We need 6,000 of these a year to carry a drone's motor pod outboard of its folding hinge, in pesticide spray. With distances from the aircraft's centre, the hinge has a 30.25 mm bore, in which the tube is glued, from a shoulder at 232 mm to its mouth at 308 mm, with an M4 screw entering from the left (looking outward) at 239 mm, while the pod clamps on a 30 mm diameter from 600 to 660 mm and has a 4 mm peg pointing up from below at 630 mm; these two features together must hold the rotor's axis upright. The rotor, at 702 mm, lifts with up to 110 N, and the wires inside lie in loose coils 25.5 mm across.

Both neighbours ask for 30 mm outside, so the wall and the material are what I can choose. A 1 mm wall leaves a 28 mm bore, enough for the coils of wire. Bending is worst at the hinge's mouth: 110 N × 394 mm = 43 N m on a section modulus of 639 mm³, or 68 MPa. Aluminium 6061-T6 yields at about 276 MPa, and the tip bends some 3 mm, which a rotor can bear.

The tube is sawn 427 mm long, from the hinge's shoulder to 1 mm short of the end of the pod's seat. It has only two holes, each through one wall: 4.1 mm in the side for the hinge's screw and 4.3 mm underneath for the peg. They are drilled in one jig, because any error in the angle between them would tilt the rotor. Lacquer keeps the spray off the metal; the 76 mm inside the hinge stay bare for the glue.

The model, in build123d:

```python
"""Arm tube."""

import math
from functools import cache
from build123d import *

WHEELBASE = 1404
ROTOR_R = WHEELBASE / 2
TUBE_D, TUBE_WALL, TUBE_END = 30, 1, 659
TUBE_START = 232
TUBE_SCREW_X = 239
PEG_X, PEG_D = -72, 4
BASE = (Align.CENTER, Align.CENTER, Align.MIN)
CUT = Mode.SUBTRACT


def rod(d, start, end, mode=Mode.ADD, draft=0):
    """A round boss or hole from one point to another; with draft it narrows toward its end."""
    way = Vector(end) - Vector(start)
    with Locations(Plane(start, z_dir=way)):
        if draft:
            Cone(d / 2, d / 2 - way.length * math.tan(math.radians(draft)), way.length, align=BASE, mode=mode)
        else:
            Cylinder(d / 2, way.length, align=BASE, mode=mode)


def posts(d, spots, z0, z1, mode=Mode.ADD, draft=0):
    """Upright bosses or holes at the given (x, y)."""
    with Locations(*spots):
        rod(d, (0, 0, z0), (0, 0, z1), mode, draft)


TUBE_SCREW_HOLE = 4.1


@cache
def make_arm_tube():
    """Its two holes are drilled in one jig: they set the rotor's axis upright."""
    with BuildPart() as arm:
        rod(TUBE_D, (TUBE_START, 0, 0), (TUBE_END, 0, 0))
        rod(TUBE_D - 2 * TUBE_WALL, (TUBE_START, 0, 0), (TUBE_END, 0, 0), CUT)
        posts(PEG_D + 0.3, [(ROTOR_R + PEG_X, 0)], 0, -TUBE_D, CUT)
        rod(TUBE_SCREW_HOLE, (TUBE_SCREW_X, 0, 0), (TUBE_SCREW_X, TUBE_D, 0), CUT)
    return arm.part


result = make_arm_tube()
```
